- Handle of a quarter-turn valve, 6,000 a year, on a tight price.
- Datum: stem axis; heights above the pipe axis.
- Stem: shoulder at 65.5, then 3.7 mm of plain 15.6 mm round with flats 9.95 mm apart, then an M14 nut, 22 mm across flats.
- The valve's neck, 14 mm in radius, has two stop faces 90° apart, from 54 to 58.5 high and out to 19.5 mm. Each lies 4.5 mm beside a line through the axis, on the far side from the hand.
- Pipe clamps below reach up to 55; a gloved hand needs 25 mm above them.
- Limits: height 110, reach 180 mm.
- The hand should need at most 150 N for 15.8 N m. The drive must bear 30 N m.
- Against a stop, up to 12 N m beyond friction.

One strip of 304, 25 x 4 mm, gives handle, drive and stop without a second part. A progressive die pierces, notches and bends it.

The reach is 160 mm. Held at 140 mm, 15.8 N m takes 113 N. A 45° crank lifts the grip by 23 mm, so its bare underside is at 88.5, 33.5 mm over the clamps. The bend starts 13.4 mm out, just past the nut's 12.7 mm corners.

The hole has flats 10 mm apart and is broached after bending, because it is close to the tab's bend. Beside it, 30 N m gives 77 MPa in bending; the edges of the flats come near yield. The strip is thicker than the 3.7 mm drive, so the nut clamps it on the shoulder.

The tab is 9 mm wide to suit the stop faces, and reaches down to 50.5. The weak place is the bend, which 12 N m twists with 690 N at the stop, 11 mm below the strip's middle. A strip that narrows to 9 mm before the bend takes only about 5 N m beyond friction with a margin, and 12 N m bends it. So the strip stays 25 mm wide past the hole and round the bend, and narrows to 9 mm only below a height of 60, which clears the top of the stops by 1.5 mm. The twist of 690 N x 11 mm = 7.6 N m, over 0.3 x 25 x 4² = 120 mm³, is 63 MPa in shear. That equals about 110 MPa in tension, half of yield. In the tab itself, 690 N acts about 4 mm below the shoulders; over 4 x 9² / 6 = 54 mm³ that is about 50 MPa in bending.

The part in build123d (millimetres):

```python
"""Lever."""

from math import radians, tan
from build123d import *

stem_flats = 10
drive_d = 15.6
lever_t = 4
lever_w, lever_z, lever_reach = 25, 65.5, 160
crank_x, crank_rise, crank_angle, crank_r = 17.5, 23, 45, 8
tab_w, tab_x, tab_end, tab_top = 9, 19.5, 50.5, 60
tab_r, tab_corner = 5, 1
tip_l, tip_w, tip_round, lever_play = 9, 12, 10, 0.05
crank_run = crank_rise / tan(radians(crank_angle))
grip_z = lever_z + lever_t / 2 + crank_rise


def lever_path():
    """The middle of the strip, from the end of the stop tab to past the tip."""
    x, z = lever_t / 2 - tab_x, lever_z + lever_t / 2
    with BuildLine(Plane.XZ, mode=Mode.PRIVATE) as path:
        FilletPolyline((x, tab_end), (x, z), (crank_x, z), (crank_x + crank_run, grip_z), (lever_reach + tip_l, grip_z),
                       radius=[r + lever_t / 2 for r in (tab_r, crank_r, crank_r)])
    return path.wire()


def lever_plan(grow=0):
    """The lever's outline from above."""
    half = [(-tab_x - 1, lever_w / 2), (lever_reach - tip_l, lever_w / 2), (lever_reach, tip_w / 2)]
    with BuildSketch(mode=Mode.PRIVATE) as plan:
        Polygon(*[(x, -y) for x, y in half], *half[::-1], align=None)
        fillet(plan.vertices().filter_by_position(Axis.X, 0, lever_reach), tip_round)
        if grow:
            offset(amount=grow)
    return plan.sketch


def strip(grow=0):
    """The bent strip, grown all round by so much."""
    path = lever_path()
    with BuildPart() as piece:
        with BuildSketch(Plane.XY.offset(tab_end)):
            with Locations((lever_t / 2 - tab_x, 0)):
                Rectangle(lever_t + 2 * grow, 2 * lever_w)
        sweep(path=path)
        extrude(lever_plan(grow), amount=2 * grip_z, mode=Mode.INTERSECT)
    return piece.part


with BuildPart() as lever:
    add(strip())
    # The strip narrows to the tab only below the bend, just above the stops
    with BuildSketch(Plane.YZ):
        with Locations((0, tab_top)), GridLocations(tab_w + lever_w, 0, 2, 1):
            RectangleRounded(lever_w, lever_w, tab_corner, align=(Align.CENTER, Align.MAX))
    extrude(amount=lever_w, both=True, mode=Mode.SUBTRACT)
    with BuildSketch(Plane.XY.offset(lever_z)):
        Circle(drive_d / 2 + lever_play)
        Rectangle(lever_w, stem_flats, mode=Mode.INTERSECT)
    extrude(amount=lever_t, mode=Mode.SUBTRACT)

result = lever.part
```
